People will close a fire-main valve with this wheel, outdoors and perhaps in gloves. Distances are along the drive shaft from its outer tip, positive away from the gearbox.

The shaft ends in a 10.95 mm square, 20.7 mm long, behind which a round 13.95 mm shoulder stops the wheel. An M6 screw with a 30 mm washer, 3 mm thick, holds it from outside; the screw's head is 4 mm high.

Turning takes up to 7.7 N m, and the hand force must stay below 200 N. Somebody will also heave on the rim with 250 N against a dead stop. Nothing may stand more than 37 mm beyond the tip. A pipe flange of 115 mm radius, square to the pipe, is centred 143 mm behind the tip and 192 mm below the shaft; knuckles must stay clear of it. We need 4,000 a year.

Grey iron is cheap, stiff and easily sand cast. The rim is 154 mm across, so 7.7 N m takes 100 N; a 70 mm wheel would need 220 N.

The wheel is dished outwards. Its rim runs from about 4 mm behind the shaft's tip to 17 mm in front, which puts the screw head behind the rim's front. Knuckles have about 65 mm between the rim and the flange's edge.

Three spokes 11.5 mm wide leave large windows for gloved fingers. If one spoke took the whole 250 N, it would see about 40 MPa at the nave. Everything drafts both ways from one parting, and the edges are rounded for the mould and the hand.

The boss is 32 mm across and 21 long, 0.3 mm longer than the square, so the washer clamps the wheel and not the shaft. The 11 mm square is broached through. Epoxy keeps off rust.

The part in CadQuery (millimetres):

```python
"""Handwheel. Z points away from the gearbox; its zero is the mould's parting, 1.7 mm behind the shaft's tip."""

from math import hypot, radians, tan

import cadquery as cq

STOCK = 2  # on the machined faces of sand castings
SQUARE = 11
RIM_D, RIM_BORE, RIM_BACK, RIM_FRONT = 154, 122, -2.5, 18.5
BOSS_D, BOSS_BACK, BOSS_FRONT = 32, -19, 2
NAVE_D, SPOKES, SPOKE_W = 38, 3, 11.5


def slope(length, angle):
    return length * tan(radians(angle))


def window_wires(height):
    """Outlines of the windows at a height above the parting, widened by the draft."""
    grow = slope(height, 2)
    windows = (
        cq.Sketch()
        .circle(RIM_BORE / 2 + grow)
        .circle(NAVE_D / 2 - grow, mode="s")
        .parray(RIM_BORE / 4, 0, 360, SPOKES)
        .rect(RIM_BORE / 2 + 4, SPOKE_W - 2 * grow, mode="s")
        .reset()
        .vertices()
        .fillet(3 + grow)
        .reset()
    )
    return [face.outerWire().translate(cq.Vector(0, 0, height)) for face in windows.faces().vals()]


def handwheel_casting():
    """A dished wheel with three windows, drafted both ways from the parting."""
    boss, rim, brim = BOSS_D / 2, RIM_D / 2, RIM_BORE / 2 + 2.5
    casting = (
        cq.Workplane("XZ")
        .polyline([
            (0, BOSS_BACK - STOCK), (boss - 0.5, BOSS_BACK - STOCK), (boss, BOSS_BACK + 1.5), (brim, RIM_BACK),
            (rim - slope(-RIM_BACK, 2), RIM_BACK), (rim, 0), (rim - slope(RIM_FRONT, 2), RIM_FRONT), (brim, RIM_FRONT),
            (boss, BOSS_FRONT - 1), (boss - 0.3, BOSS_FRONT + STOCK), (0, BOSS_FRONT + STOCK),
        ])
        .close()
        .revolve(360, (0, 0, 0), (0, 1, 0))
    )
    casting = (
        casting.edges("%CIRCLE")
        .filter(lambda e: e.radius() > boss + 1 and abs(e.Center().z) > 1)
        .fillet(2.4)
    )

    windows = cq.Compound.makeCompound(
        [cq.Solid.makeLoft([low, high], True) for low, high in zip(window_wires(0), window_wires(25))]
    )
    casting = casting.cut(cq.Workplane(obj=windows)).cut(cq.Workplane(obj=windows.mirror("XY")))

    def on_window_rim(e):
        middle = e.positionAt(0.5)
        return (
            e.geomType() != "LINE"
            and NAVE_D / 2 - 1 < hypot(middle.x, middle.y) < brim - 1.2
            and min(abs(e.startPoint().z), abs(e.endPoint().z)) > 1
        )

    return casting.edges().filter(on_window_rim).fillet(1.4)


front_facing = cq.Workplane("XY", origin=(0, 0, BOSS_FRONT)).circle(BOSS_D / 2 + 0.5).extrude(5)
back_facing = cq.Workplane("XY", origin=(0, 0, BOSS_BACK)).circle(BOSS_D / 2 + 0.5).extrude(-5)

result = (
    handwheel_casting()
    .cut(front_facing)
    .cut(back_facing)
    .cut(cq.Workplane("XY").box(SQUARE, SQUARE, 100))
)
```
